The column of our desktop press is a welded steel box, and this part closes its rear. It fits between two side plates whose inner faces are 70.48 mm apart. It stands on the table and reaches the head plate, 300 mm above.

When the press works at 8 bar, the column bends and puts about 2 kN of compression lengthwise into this wall.

Two things hang on its outer face. Heights are from the table, sideways positions from the middle. An air regulator's bracket, 3.42 mm thick, takes two M4 × 8 screws at ±12 mm, 136 mm up. A cable clip takes one M4 screw at 22 mm to the valve's side, 60 mm up. There is no access behind the wall once the box is closed. Dry workshop; 300 a year.

With no access from behind, nuts are out, so the wall itself must hold the M4 threads. A 4.76 mm plate gives nearly seven turns, and the bracket's screws enter 4.6 mm of it.

The load asks for less. Across the two bracket holes, 62.5 × 4.76 mm remains, and 2 kN puts about 7 MPa on it. S235 is ample and welds readily.

The piece is a plain laser-cut rectangle, 70.48 × 300 mm, with three holes. The two for the bracket also let hot air out of the closed box during welding. The clip's hole lies 13 mm from a seam, so I tap it after welding, when heat can no longer spoil the thread.

CAD program (FreeCAD, mm):

```python
"""Column back."""

import FreeCAD as App
import Part
from FreeCAD import Vector

SIDES = (-1, 1)
M4 = 4
WALL_T = 4.76
TABLE_TOP = 75
COLUMN_W = 80
COLUMN_H = 300
WEB_W = COLUMN_W - 2 * WALL_T
REGULATOR_Z = 170
REGULATOR_SHOULDER = 19
BRACKET_SPAN = 24
BRACKET_HOLE_Z = 22
BRACKET_Z = REGULATOR_Z + REGULATOR_SHOULDER
CLIP_Y = 22
CLIP_Z = 135
BRACKET_HOLES = [(s * BRACKET_SPAN / 2, BRACKET_Z + BRACKET_HOLE_Z - TABLE_TOP) for s in SIDES]
CLIP_HOLE = (CLIP_Y, CLIP_Z - TABLE_TOP)

back = Part.makeBox(WEB_W, COLUMN_H, WALL_T, Vector(-WEB_W / 2, 0, 0))
for x, y in BRACKET_HOLES:
    back = back.cut(Part.makeCylinder(M4 / 2, WALL_T + 2, Vector(x, y, -1)))  # for the regulator bracket
x, y = CLIP_HOLE
back = back.cut(Part.makeCylinder(M4 / 2, WALL_T + 2, Vector(x, y, -1)))  # for the cable clip

result = back
Part.show(result)
```
